The power switch of a toy drone sits on a board deep inside, and the user presses from below. Design the piece that carries the push. It must not fall out or rattle the switch on, and a hard thumb must not crush the switch.

All on one upright axis, heights in mm from the ground:

- Belly: wall from 5.9 to 7.0 with a 6.3 hole. A guard ring round it, 9 inside, reaches down to 4.3, and the folded drone rests on it.
- Deck: underside at 18.4, with a 2.2 hole.
- Switch: plunger face at 20.9, clicks after 0.25.
- Battery plug: 2.9 behind the axis, from 10.6 up.

The button is dropped in from inside before the belly goes on. Yearly quantity: 200,000.

One round ABS moulding reaches from the thumb to the switch, 15.5 mm in all. Its 6 mm face ends at height 5.1, which is 0.8 mm inside the guard ring, so the drone can rest on the ring without switching on.

A 7.4 mm flange lies on the belly's inner face and can't pass the 6.3 mm hole, so the button is captive without a clip. The stem is about 3 mm thick and clears the battery plug. A 1.9 mm tip goes through the deck's hole, which also guides it.

The tip stops 0.35 mm short of the plunger, so tolerances don't hold the switch down. With the 0.25 mm click the working travel is 0.6 mm. If the board gives under a hard push, the stem's shoulder meets the deck 0.3 mm later and takes the load.

The part in CadQuery (millimetres):

```python
"""Power button."""

import cadquery as cq

WALL = 1.0
PLAY = 0.2
REAR_Z = 6.4
ROOT_TOP = 11.8
BELLY_Z, BELLY_WALL = 5.9, 1.1
BAY_FLOOR = BELLY_Z + BELLY_WALL
DECK_LOW = REAR_Z + ROOT_TOP + PLAY
DECK_Z = DECK_LOW + WALL
FLIGHT_Z = DECK_Z + 3
BUTTON_D = 6
STEM_D = 2.9
STEM_TIP_D = 1.9
SWITCH_H = 1.5
SWITCH_TRAVEL = 0.25
BUTTON_GAP, BUTTON_OVER, BUTTON_PROUD = 0.35, 0.3, 0.8  # free way to the switch, and from its click to the stem's stop under the deck
BUTTON_TRAVEL = BUTTON_GAP + SWITCH_TRAVEL

seat, shoulder, top = BAY_FLOOR, DECK_LOW - BUTTON_TRAVEL - BUTTON_OVER, FLIGHT_Z - SWITCH_H - BUTTON_GAP
r, stem, tip = BUTTON_D / 2, STEM_D / 2, STEM_TIP_D / 2
button = (
    cq.Workplane("XZ")
    .polyline([(0, BELLY_Z - BUTTON_PROUD), (r - 0.04, BELLY_Z - BUTTON_PROUD), (r, seat), (r + 0.7, seat), (r + 0.7, seat + 0.9), (stem + 0.1, seat + 0.9),
               (stem, shoulder), (tip, shoulder), (tip - 0.03, top - 0.2), (tip - 0.23, top), (0, top)])
    .close()
    .revolve(360, (0, 0, 0), (0, 1, 0))
    .faces("<Z").edges().fillet(0.4)
)

result = button
```
